- Guides the pull rod of a spring balancer where it leaves the can's front cap.
- Rod: 45 mm, chromed, 230 mm stroke.
- It holds two bought plain bushes, 45.1 inside, 50 outside, 30 long, and one wiper, 55 outside and 7 wide, at the very front.
- Cap: 18 mm thick at its middle, bore 66 mm, four 6.6 mm holes on an 82 circle for M6 screws from the front. Two more 6.6 mm holes, 53 mm either side of the axis, let the can breathe and must stay open.
- Room behind the cap: inside a coil spring of 114 mm bore. Measured from the cap's front face, the piston comes as near as 264 mm.
- The pull runs along the rod, whose eye stands up to 312 mm ahead of the cap's front face. Side load comes from misalignment, as one of the can's two supports, 284 mm apart and 344 mm behind that face, yields about 0.3 mm more than the other, and from the can's weight, as its heavier front end rests on the rod: under 1 kN on a bush.
- Dust outside, no regular greasing.
- 300 needed a year.

Misalignment is the real load, so I want the bushes far apart. A sleeve 184 mm long puts one at each end, 177 mm over their outer edges. With 0.1 mm of play the rod can then tilt by 0.6 mrad. The supports skew the can by 0.3 / 284, or 1.1 mrad. At the eye, 656 mm ahead of them, that is 0.69 mm: the play takes up 0.23 mm and the rod bends for the other 0.46 mm. That takes 1.2 kN there and puts 3.3 kN on the front bush, or 2.4 MPa over 45 × 30 mm, which is little for a dry-running bush. The sleeve still ends 80 mm short of the piston.

All diameters share one axis, so it is turned from hollow C45 bar. The front 18 mm is a pilot that fills the cap's bore. Behind it a 96 × 16 mm flange bears on the cap's inner face, 9 mm clear of the spring and 1.7 mm clear of the breathing holes, and has four M6 threads right through.

Inside, the wiper's seat comes first at 55 mm, then a bush seat at 50. Between the bushes the bore is 47, so the rod runs clear by 1 mm there and only bushes and wiper touch it. The body stays at 66 mm outside, which leaves 8 mm of wall round the bushes.

The part in FreeCAD (millimetres):

```python
"""Rod guide."""

import math
import FreeCAD as App
import Part
from FreeCAD import Vector


def polar(radius, angle):
    return radius * math.cos(math.radians(angle)), radius * math.sin(math.radians(angle))


def ring(circle, count):
    """Spots on a bolt circle, the first half a step past the x axis."""
    return [polar(circle / 2, (k + 0.5) * 360 / count) for k in range(count)]


PILOT_PLAY = 0.04
ROD_D = 45
CAP_THICK = 22
CAP_SPIGOT = 4
SPRINGS = {"outer": (22, 238, 7.25), "middle": (18, 186, 9.5), "inner": (14, 142, 13)}  # wire, outside, active coils
SPRING_STEP = 4
SPRING_SUNK = {which: k * SPRING_STEP for k, which in enumerate(SPRINGS)}
CAP_WEB, GUIDE_D, GUIDE_FLANGE, GUIDE_SPOTS = CAP_SPIGOT + CAP_THICK - SPRING_SUNK["inner"], 66, (96, 16), ring(82, 4)
ROD_BUSH, ROD_WIPER = (50, 30), (ROD_D, 55, 7)  # ISO 3547 and ISO 6195
GUIDE_TAPS = (6, GUIDE_FLANGE[1])  # diameter, depth


def spun(section):
    """A section (radius, height) revolved about the z axis."""
    points = [Vector(r, 0, z) for r, z in section]
    face = Part.Face(Part.makePolygon(points + points[:1]))
    return face.revolve(Vector(0, 0, 0), Vector(0, 0, 1), 360)


def contour(steps, start, edge, inward):
    """Points (radius, z) along turned steps, with a chamfer on each outside corner. inward: -1 for the outside, 1 for a bore."""
    points, z = [], start
    for k, (d, length) in enumerate(steps):
        ends = []
        for other in (k - 1, k + 1):
            drop = (steps[other][0] - d) / 2 * inward if 0 <= other < len(steps) else 2 * edge
            ends.append(max(min(edge, drop / 2, length / 3), 0))
        if ends[0]:
            points.append((d / 2 + inward * ends[0], z))
        points += [(d / 2, z + ends[0]), (d / 2, z + length - ends[1])]
        if ends[1]:
            points.append((d / 2 + inward * ends[1], z + length))
        z += length
    return points


def turned(outside, inside, start=0, edge=0.6):
    """The solid of revolution of turned steps (diameter, length) along z from start, outside and inside."""
    return spun(contour(outside, start, edge, -1) + contour(inside, start, edge, 1)[::-1])


guide = turned(
    [(GUIDE_D - PILOT_PLAY, CAP_WEB), GUIDE_FLANGE, (GUIDE_D, 150)],
    [ROD_WIPER[1:], ROD_BUSH, (47, 117), ROD_BUSH],
)

# The taps run right through the flange
tap_d, tap_depth = GUIDE_TAPS
holes = [Part.makeCylinder(tap_d / 2, tap_depth, Vector(x, y, CAP_WEB)) for x, y in GUIDE_SPOTS]

result = guide.cut(holes)
Part.show(result)
```
